An oven's door swings on two short pins, one in the bracket below it and one in the bracket above.
- Bracket: a steel leaf 4 mm thick with a reamed 7 mm hole. The pin must stand square in it and never work loose, and the leaf's outer face has to end up smooth and chromed, as it is in view.
- Door: a plain bush with an 8 mm bore, 9.5 mm long, whose flange lies on the leaf's inner face. The door is open behind the bush.
- The door turns by 180°, by hand, and is dropped over the lower pin when it is hung.
- Worst load: 610 N sideways in the middle of the bush, when someone pushes the open door against its stop.
- Indoors, below 70 °C, without lubrication.
- 4,000 pins a year.

To stand square in a leaf only 4 mm thick, the pin has a shoulder. A spigot of 6.98 mm fills the reamed hole, and the wider journal sits on the leaf's face. The spigot's end has a 1 mm chamfer: a weld fills this groove, and still holds after it is ground flush.

The journal is 7.95 mm thick, which leaves 0.05 mm in the bush. It is 12 mm long, so it reaches 2.5 mm beyond the bush, and its tapered tip finds the bore when the door is lowered on.

The weakest section is the spigot at the shoulder. With the load in the middle of the bush, 610 N × 4.75 mm / 33 mm³ = 88 MPa, well under the roughly 200 that 304 bears.

Spigot and journal are turned from bar in one chucking, so that they share one axis. Stainless steel keeps the journal from rusting in its dry bush; the pin is chromed together with its bracket, once it is welded in.

The part in build123d (millimetres):

```python
"""Hinge pin. Spigot and shoulder stand it square in the leaf; the chamfer at the spigot's end takes the weld."""

from build123d import *

PIN_D, PIN_L, PIN_SPIGOT = 8, 12, 7
HINGE_T = 4


def turned(*profile):
    """Solid of revolution about z from (radius, z) corners."""
    with BuildPart() as body:
        with BuildSketch(Plane.XZ):
            with BuildLine():
                Polyline(*profile, close=True)
            make_face()
        revolve(axis=Axis.Z)
    return body.part


r, spigot = PIN_D / 2 - 0.025, PIN_SPIGOT / 2 - 0.01

result = turned((0, -HINGE_T), (spigot - 1, -HINGE_T), (spigot, 1 - HINGE_T), (spigot, 0), (r, 0), (r, PIN_L - 1), (r - 0.6, PIN_L), (0, PIN_L))
```
